Inside a drone's belly, one piece should roof the battery bay, hold down the battery door's hinge and carry the circuit board. Datum: aircraft's middle at the shell seam; y to the tail, h up, in mm.

- Pack: 33 wide, 14 high, y -9.5 to 60.5, underside at h -15; slides in from the tail. A foam pad, 4.5 thick when squeezed, goes in front of it.
- Belly seats at h -17.4, with 1.7 screws from below: (±20, ±20) and (±19.2, 57).
- Door pins: 3 across, axis at y 62, h -17.4, ends at x ±18.9; the seats' lower halves are in the belly. Open, the door rests on the belly's rear edge, 5.2 from the pins' axis; a finger may press its free end, 51 from the axis, with 7 N.
- Board: underside at h 4.8, screws at (±20, ±20), on grommets with 1.05 under the board.
- Switch at (-22.5, 31), top at h -14.8: keep it down.
- Stow a power coupling 5.2 wide on top, at x 0, y 36 to 56.

60,000 a year.

One ABS moulding with 1 mm walls does all of this and needs no slides, since everything draws up or down.

The bay is 34.4 mm wide at the foot and narrows with draft, leaving about 0.5 mm beside the pack at its top and 1 mm over it. The mouth flares to lead the pack in. The front wall takes the foam pad.

Four posts run the full height to h 3.75. Each has a pilot hole in both ends: the belly's screw enters from below and the board's from above.

Half-round notches close over the door's pins. The open door is a long lever: 7 N at its free end pries the pins up with 7 × (51 - 5.2) / 5.2 = 62 N. Screws at y 57 stand only 5 mm from the hinge line, so with the tray bearing on its seats at y 20 they carry little more than that: 62 × 42 / 37 = 70 N, or 35 N each. Over 3 mm of full 1.7 thread this is about 2 MPa of shear in the ABS, which holds. A finger on the side wall stops 0.05 mm above the switch. On the roof, two ribs 5.11 mm apart lightly grip the 5.2 mm coupling.

The model, in CadQuery:

```python
"""Battery tray."""

import math
import cadquery as cq

WALL = 1
CORE_DRAFT = 0.7                # degrees, bosses and ribs
PILOT_D = 1.35
PILOT_DEPTH = 6
BOSS_D = 3.7
RIB = 0.9
BELLY_H = -20.5
BATTERY = (33, 70, 14)
BATTERY_Y = 25.5
PAD, PAD_SQUEEZE = (12, 8, 6), 1.5                                  # soft open-cell polyurethane, 5 N at most
HINGE_Y, HINGE_H, HINGE_D = 62, -17.4, 3
TRAY_X, TRAY_TOP = 17.2, 1
LUG_X, LUG_SCREW_Y = TRAY_X + 2, HINGE_Y - 5                        # the tray caps the door's pins and is screwed down beside them
TRAY_FLARE = (3, 1.7)
SWITCH_AT = (-22.5, 31)
SWITCH_BODY = (4.4, 8.6, 4.7)
BOARD_H = 4.8
BOARD_SCREW = 20
GROMMET_FLANGE = 1.2
GROMMET_SQUEEZE = 0.15
BOARD_POST_D, BOARD_POST_H = 4.2, BOARD_H - GROMMET_FLANGE + GROMMET_SQUEEZE
POWER_SOCKET_Y = 36


def slope(degrees):
    return math.tan(math.radians(degrees))


def both_sides(half):
    """An outline that is symmetric about its first coordinate's zero."""
    return [*half, *((-a, b) for a, b in reversed(half))]


def both_edges(half):
    """An outline that is symmetric about its second coordinate's zero."""
    return [*half, *((a, -b) for a, b in reversed(half))]


def quarters(x, y):
    return [(x, -y), (x, y), (-x, y), (-x, -y)]


def stack(*levels):
    """A faceted solid through outlines (h, [(x, y), ...])."""
    wires = [cq.Wire.makePolygon([cq.Vector(x, y, h) for x, y in outline], close=True) for h, outline in levels]
    return cq.Workplane(obj=cq.Solid.makeLoft(wires, True))


def post(at, start, end, d, draft=CORE_DRAFT):
    """A round post, d across at the height start, that widens by its draft toward the height end."""
    wide = d + 2 * abs(end - start) * slope(draft)
    return cq.Solid.makeCone(d / 2, wide / 2, abs(end - start), cq.Vector(*at, start), cq.Vector(0, 0, end - start))


def web(a, b, start, end, thick=RIB, draft=CORE_DRAFT):
    """A straight rib from a to b, thick at the height start, that thickens by its draft toward the height end."""
    a, b = cq.Vector(*a, 0), cq.Vector(*b, 0)
    along = (b - a).normalized()
    across = cq.Vector(-along.y, along.x, 0)
    levels = []
    for h in (start, end):
        more = abs(h - start) * slope(draft)
        corners = [p + along * (way * more) + across * (side * (thick / 2 + more)) for p, way, side in ((a, -1, -1), (b, 1, -1), (b, 1, 1), (a, -1, 1))]
        levels.append((h, [(p.x, p.y) for p in corners]))
    return stack(*levels)


def pilot(at, mouth, way, depth=PILOT_DEPTH, draft=0.0):
    """The cored hole of a thread-forming screw, with its lead-in; way is +1 upward or -1 downward."""
    outline = [(0, 0), (PILOT_D / 2 + 0.25, 0), (PILOT_D / 2, 0.3), (PILOT_D / 2 - depth * slope(draft), depth), (0, depth)]
    return (
        cq.Workplane("XZ", origin=(*at, mouth))
        .polyline([(r, way * z) for r, z in outline])
        .close()
        .revolve(360, (0, 0), (0, 1))
    )


HINGE_SCREWS = both_sides([(LUG_X, LUG_SCREW_Y)])
TRAY_FRONT = BATTERY_Y - BATTERY[1] / 2 - PAD[2] + PAD_SQUEEZE
TRAY_END = BATTERY_Y + BATTERY[1] / 2
TRAY_PILOT = (9.5, CORE_DRAFT)
TRAY_VENTS = [(8, 12.5, 12, 45), (9.5, 45, 9, 13)]                                  # x, y, width, length
KEEPER = (BELLY_H + WALL + SWITCH_BODY[2] + 0.05, 0.9, 0.65)                        # underside h, end from the switch's middle, half thickness
COUPLING_GRIP = 0.045
POWER_SOCKET = (10.2, 5.2, 13.7, 5.7, 6.7)


def tray_room():
    high = TRAY_TOP - WALL - HINGE_H
    return stack(*((h, both_sides([(TRAY_X - less, TRAY_FRONT - high * slope(CORE_DRAFT) / 2 + less), (TRAY_X - less, HINGE_Y + 8)]))
                   for h, less in ((HINGE_H, 0), (TRAY_TOP - WALL, high * slope(CORE_DRAFT)))))


def tray_notches():
    """They close over the door's pins."""
    return cq.Workplane("YZ", origin=(0, HINGE_Y, HINGE_H)).circle(HINGE_D / 2 + 0.1).extrude(TRAY_X + 4, both=True)


def tray_mouth():
    """The stubs over the hinge spread to lead the pack in."""
    (run, spread), end = TRAY_FLARE, HINGE_Y + 2.8
    return stack(*((h, both_sides([(TRAY_X - 0.2 - less, end - run - 0.4), (TRAY_X + spread - less, end)]))
                   for h, less in ((HINGE_H - 1, 0), (HINGE_H + 5, 0.08))))


def switch_keeper():
    """A finger on the tray's wall, over the edge of the switch."""
    (x, y), (low, reach, half) = SWITCH_AT, KEEPER
    return stack(*((h, [(a, y + b) for a, b in both_edges([(end, w), (-TRAY_X - 0.5, w)])])
                   for h, end, w in ((low, x + reach, half), (low + 7, -TRAY_X - WALL, half - 0.15))))


high, top = TRAY_TOP - HINGE_H, BOARD_POST_H
lean = high * slope(CORE_DRAFT)
tray = stack(*((h, both_sides([(TRAY_X + WALL - less, TRAY_FRONT - WALL - lean / 2 + less), (TRAY_X + WALL - less, TRAY_END - less)]))
               for h, less in ((HINGE_H, 0), (TRAY_TOP, lean))))
tray = tray.union(web((TRAY_X + 1.1, TRAY_END - 2), (TRAY_X + 1.1, HINGE_Y + 2.6), HINGE_H + 4.4, HINGE_H, 2.6).mirror("YZ", union=True))
for at in HINGE_SCREWS:
    tray = tray.union(post(at, HINGE_H + PILOT_DEPTH + 1, HINGE_H, BOSS_D))
for at in quarters(BOARD_SCREW, BOARD_SCREW):
    tray = tray.union(post(at, top, HINGE_H, BOARD_POST_D, 0.5))
# Two ribs grip the stowed power coupling; the door shuts it in
x = POWER_SOCKET[1] / 2 - COUPLING_GRIP + RIB / 2
tray = (
    tray
    .union(web((BOARD_SCREW, -BOARD_SCREW), (TRAY_X + 0.3, TRAY_FRONT - 0.3), TRAY_TOP - 1, HINGE_H).mirror("YZ", union=True))
    .union(web((BOARD_SCREW, BOARD_SCREW), (TRAY_X, BOARD_SCREW), TRAY_TOP - 1, HINGE_H, 2).mirror("YZ", union=True))
    .union(switch_keeper())
    .union(web((x, POWER_SOCKET_Y + 2), (x, POWER_SOCKET_Y + 12), TRAY_TOP + 3, TRAY_TOP, RIB, 0).mirror("YZ", union=True))
    .cut(tray_room())
    .cut(tray_notches())
    .cut(tray_mouth())
)
for x, y, width, length in TRAY_VENTS:    # vents
    tray = tray.cut(
        cq.Workplane("XY", origin=(0, 0, TRAY_TOP))
        .pushPoints([(x, y), (-x, y)])
        .rect(width, length)
        .extrude(-WALL)
        .edges("|Z")
        .fillet(2)
    )
for at in quarters(BOARD_SCREW, BOARD_SCREW):
    for h, way in ((top, -1), (HINGE_H, 1)):
        tray = tray.cut(pilot(at, h, way, *TRAY_PILOT))
for at in HINGE_SCREWS:
    tray = tray.cut(pilot(at, HINGE_H, 1))

result = tray
```
